Between the two door columns of a clothes locker stands an upright that one column hinges beside and the other shuts against. From the locker's centre plane and front, it fits between rails at heights 165 and 1770, and a partition's flange, reaching 12.4 right, meets it behind its front face. The left doors' edge is 18 left; their axis is 27 left and 8 deep, their corner sweeps a radius of 11.3, and hinge stops swing behind depth 20. The right doors start 18 right, are 16 thick and rest on 2 mm high buffers with 4 mm stems, at heights 267, 862.75, 1071.25 and 1667. Their latch tongues, face at depth 18.8 and flat to 13.8 right, pull forward with 170 N. A 2.5 mm flat rail at height 965.75 has a slot 12.6 to 15.1 left, 8 deep from the front, and a cutout 13.7 to 24.5 right, 19.3 deep; it must be held sideways. Need: 4,000 a year.

Each edge has its own task, so the section is not symmetrical. The front is 30 mm wide, which leaves a 3 mm gap to the doors on either side.

**Left, hinge side:** the web is folded 15 degrees past square and ends 16 mm deep. A square web would leave 0.7 mm to the turning door corner; this one leaves 1.8. A 3 mm high notch from its rear edge halves into the flat rail's slot and holds the rail sideways.

**Right, shutting side:** the web goes back 18 mm and turns out 9 mm as a stop lip, with four 4 mm holes for the buffers. The latch tongue reaches past the web, which takes the pull edge-on.

The post is a 0.8 mm DC01 strip, turret punched and folded. The partition's flange is spot welded behind the front face. The ends butt against the rails, where TIG seams can be dressed flush before powder coating.

CAD program (CadQuery, mm):

```python
"""Centre post."""

from math import cos, radians, sin, tan
import cadquery as cq

HEIGHT = 1800
PLINTH_H = 100
FRAME, SILL = 30, 65  # stiles, centre post and top rail; bottom rail
T, BEND_R = 0.8, 1  # sheet and inside radius of the folds
RETURN = 16
LIP = 9
CROSS_T = 2.5
NOTCH_Y = 8
NOTCH_PLAY = 0.5
JAMB_LEAN = 15  # the hinge jambs are folded past square, out of the way of the door's corner
GAP = 3
DOOR_T = 16
THRUST_H = 2
COLLAR_H = 1
DAMPER_H = 2
DAMPER_HOLE_D = 4
DAMPER_IN, DAMPER_END = 5.5, 100  # from the frame's edge and from the door's ends
MID, BEND = T / 2, BEND_R + T  # middle of the sheet; outside radius of a fold
SILL_Z, HEAD_Z = PLINTH_H + SILL, HEIGHT - FRAME
DOOR_H = (HEAD_Z - SILL_Z - CROSS_T - COLLAR_H) / 2 - THRUST_H - GAP
SHELF_Z = SILL_Z + THRUST_H + DOOR_H + GAP
TIERS = [z + THRUST_H + DOOR_H / 2 for z in (SHELF_Z + CROSS_T + COLLAR_H, SILL_Z)]
LIP_Y = DOOR_T + DAMPER_H
DAMPER_ZS = [z + side * (DOOR_H / 2 - DAMPER_END) for z in TIERS for side in (1, -1)]


def jamb(edge_x):
    """The corner and the end of a hinge jamb's web, along the middle of the sheet."""
    corner = edge_x + BEND - (BEND_R + MID) * tan(radians(45 + JAMB_LEAN / 2))
    return [(corner, MID), (corner + (RETURN - MID) * tan(radians(JAMB_LEAN)), RETURN)]


def round_folds(body, corners, r):
    """Round the upright edges that stand at the given corners."""
    mid_z = (SILL_Z + HEAD_Z) / 2
    edges = [body.edges(cq.selectors.NearestToPointSelector((x, y, mid_z))).val() for x, y in corners]
    return body.newObject(edges).fillet(r)


def damper_holes(edge_x):
    return (
        cq.Workplane("XZ", origin=(0, LIP_Y, 0))
        .pushPoints([(edge_x + DAMPER_IN, z) for z in DAMPER_ZS])
        .circle(DAMPER_HOLE_D / 2)
        .extrude(-T)
    )


def jamb_notch(jamb_x):
    return (
        cq.Workplane("XY")
        .box(2 * T, LIP_Y, CROSS_T + NOTCH_PLAY, centered=(True, False, False))
        .translate((0, NOTCH_Y - NOTCH_PLAY, 0))
        .rotate((0, 0, 0), (0, 0, 1), -JAMB_LEAN)
        .translate((*jamb(jamb_x)[0], SHELF_Z))
    )


x = FRAME / 2
(corner_x, _), (end_x, end_y) = jamb(-x)
miter = MID * tan(radians(45 + JAMB_LEAN / 2))
end_dx, end_dy = MID * cos(radians(JAMB_LEAN)), MID * sin(radians(JAMB_LEAN))

# corners of the folds, on the outside and the inside of each bend
outer = [(corner_x - miter, 0), (x, 0), (x - T, LIP_Y + T)]
inner = [(corner_x + miter, T), (x - T, T), (x, LIP_Y)]

post = (
    cq.Workplane("XY", origin=(0, 0, SILL_Z))
    .polyline([
        (end_x - end_dx, end_y + end_dy),
        outer[0],
        outer[1],
        inner[2],
        (x + LIP, LIP_Y),
        (x + LIP, LIP_Y + T),
        outer[2],
        inner[1],
        inner[0],
        (end_x + end_dx, end_y - end_dy),
    ])
    .close()
    .extrude(HEAD_Z - SILL_Z)
)
post = round_folds(post, outer, BEND)
post = round_folds(post, inner, BEND_R)

result = post.cut(damper_holes(x)).cut(jamb_notch(-x))
```
